- Three of these, 48 mm apart, form one jaw of a toaster's sandwich tongs. They hold the bread upright in the slot and carry it from below.
- Datum: the tongs' pivot axis; x from the middle plane, depths downward.
- Arm: a level 7.14 mm rod at x 15, depth 13. The loops hang from it.
- The opposite jaw is the same, turned round. One jaw hangs 2 mm above its drawn depth, the other 2 mm below, so they are 4 mm apart in height.
- Sandwich: 15 to 25 mm thick, bread 100 mm square.
- The slot is 41 mm wide; guard wires inside it are 43 mm apart.
- The heaters reach from depth 41 to 147.
- As little metal as possible should shade the bread.
- Load: if the grips are squeezed with 200 N in the slot, 12.6 N a loop at the bottom.
- Glowing heat, fat, washing. 36,000 a year.

Each loop is one hairpin of 4.5 mm stainless 304 wire, with legs 24 mm apart. A wire bender makes it in one run with a single bend radius, and nothing sharp is left at the bottom.

The legs start against the rod's inner side, for welding, then crank out to x 15.5 to make room for the bread. From there they taper in to x 8.75 at depth 147, the lower edge of the heat. Closed, two jaws leave 13 mm, so a 15 mm sandwich is gripped. Round a 25 mm one the legs stand within 2° of upright.

At the bottom the wire turns in as a level ledge about 15 mm long. Two ledges, passing at different heights, close the floor up to 25 mm.

The load sets the wire's thickness. A 2.5 mm wire would shade less, but under 12.6 N a loop each leg would see 6.3 × 134 / 1.53 = 552 MPa at the rod and bend: soft 304 yields at about 205 MPa. At 4.5 mm it sees 6.3 × 134 / 8.95 = 94 MPa, and holds even where the weld softens it: at 300 °C soft 304 still stands about 110 MPa. A 4 mm wire, at 134 MPa, wouldn't. The price is shade and weight: the legs cover 4.5 / 24 = 19% of the bread, where 2.5 mm ones would cover 10%, and a loop weighs 41 g, over three times as much.

The bend radius is 5 mm, to suit the wire. Ledges this thick can't pass each other in jaws 4 mm apart in height. The tongs' designer is asked to hang one jaw 3 mm above its drawn depth and the other 3 mm below, 6 mm apart, which leaves 1.5 mm between the ledges. The legs start at depth 7.5, so that those of the lower jaw still cross the rod for the weld.

The model, in OpenSCAD:

```openscad
// Jaw loop.

$fn = 96;

WIRE_R = 5;
ROD_D = 25.4 * 9 / 32; // stock rod at the rolling size of M8
ROD_X = 15;
JAW_D = 4.5; // a 4 mm wire would bend when hot
JAW_PITCH = 24;
JAW_TOP = ROD_X - (ROD_D + JAW_D) / 2;
JAW_KNEE = [15.5, -31];
JAW_HEEL = [8.75, -147];
LEDGE_LAP = 6; // one jaw hangs this much lower: the ledges pass each other until the upper one meets its legs
LEDGE_TIP = sqrt(pow(WIRE_R + JAW_D, 2) - pow(WIRE_R, 2)) - WIRE_R
    - (JAW_HEEL + unit(JAW_KNEE - JAW_HEEL) * LEDGE_LAP)[0];
JAW = [[JAW_TOP, -7.5], [JAW_TOP, -21], JAW_KNEE, JAW_HEEL, [LEDGE_TIP, JAW_HEEL[1]]]; // crank, taper and level ledge
LOOP_PATH = [
    for (side = [-1, 1], i = [0 : len(JAW) - 1])
        let (p = JAW[side < 0 ? i : len(JAW) - 1 - i])
            [p[0], side * JAW_PITCH / 2, p[1]]
];

function unit(v) = v / norm(v);

// polyline with an arc in place of each inner corner
function fillet(points, radius) = [
    points[0],
    for (i = [1 : len(points) - 2])
        let (
            a = unit(points[i - 1] - points[i]),
            b = unit(points[i + 1] - points[i]),
            turn = 180 - acos(a * b),
            inward = unit(a + b),
            along = unit(b - a),
            centre = points[i] + inward * radius / cos(turn / 2),
            steps = ceil($fn * turn / 360)
        )
        for (k = [0 : steps])
            let (t = turn * (k / steps - 0.5))
                centre + radius * (sin(t) * along - cos(t) * inward),
    points[len(points) - 1]
];

// each section is the one before it, mirrored in the plane midway between them
function sections(path, ring, i = 0) =
    i == len(path) - 1 ? [ring] :
    let (
        n = unit(path[i + 1] - path[i]),
        middle = (path[i] + path[i + 1]) / 2
    )
    concat([ring], sections(path, [for (q = ring) q - 2 * ((q - middle) * n) * n], i + 1));

// round wire along points, the first stretch of which runs straight down
module wire(points, d, radius) {
    path = fillet(points, radius);
    start = [for (j = [0 : $fn - 1]) points[0] + d / 2 * [cos(360 * j / $fn), sin(360 * j / $fn), 0]];
    rings = sections(path, start);
    last = len(rings) - 1;

    polyhedron(
        points = [for (ring = rings) for (q = ring) q],
        faces = [
            [for (j = [0 : $fn - 1]) $fn - 1 - j],
            for (i = [0 : last - 1], j = [0 : $fn - 1])
                let (k = (j + 1) % $fn)
                    [i * $fn + j, i * $fn + k, (i + 1) * $fn + k, (i + 1) * $fn + j],
            [for (j = [0 : $fn - 1]) last * $fn + j]
        ],
        convexity = 6
    );
}

wire(LOOP_PATH, JAW_D, WIRE_R);
```
